- Carries 8.7 A from a terminal at the furnace's rear to a heating element inside; four per furnace, 1600 a year.
- Datum: rear face of the casing's back plate, which is 1.5 mm thick.
- Element: FeCrAl wire, 1.4 mm, crossing the rod 118 mm ahead of the datum. The groove there is 6 mm wide and ends 8 mm beyond the wire.
- On its way the rod passes 5 mm holes in the insulation and ceramic bushes with a 4.4 mm bore.
- M4 nuts clamp the ceramics and the cable lug. They occupy the rod from 13.7 mm ahead of the datum to 16.2 mm behind it.
- Tightening these nuts must not twist the joint with the wire.
- The inner end is as hot as the 1100 °C chamber; the terminal reaches about 160 °C.
- Little heat should arise inside the insulation.

The inner end sits at chamber heat, so the rod is of the same FeCrAl alloy as the element and can be welded to it. It is a straight piece of 4 mm wire, 146 mm long, with an M4 thread over 40 mm at the cold end.

The diameter keeps the lead cool. At 1.45 ohm mm²/m its resistance is 1.45 x 0.146 / 12.6 = 0.017 ohm, and 8.7 A makes 1.3 W in it. A lead of 1.4 mm wire would make about eight times as much inside the insulation.

A 1.5 mm cross hole, 5 mm from the hot end, takes the 1.4 mm wire and holds it for welding.

A second 1.5 mm hole lies 3.5 mm from the cold end, clear behind the last nut. A pin put through it holds the rod while the nuts are tightened, so their torque does not reach the weld.

The part in FreeCAD (millimetres):

```python
"""Lead rod. The origin is on the axis of the wire's hole, 118 mm ahead of the brief's datum; z points to the rear, toward the cold end."""

import FreeCAD as App
import Part
from FreeCAD import Vector

ROD_D = 4
ROD_L = 146
ROD_EYE = 5
ROD_HOLE = 1.5
ROD_TOMMY = ROD_L - 3.5  # a pin through this hole holds the rod while its nuts are tightened

rod = Part.makeCylinder(ROD_D / 2, ROD_L, Vector(0, 0, -ROD_EYE))
for z in (0, ROD_TOMMY - ROD_EYE):
    rod = rod.cut(Part.makeCylinder(ROD_HOLE / 2, 2 * ROD_D, Vector(-ROD_D, 0, z), Vector(1, 0, 0)))

result = rod
Part.show(result)
```
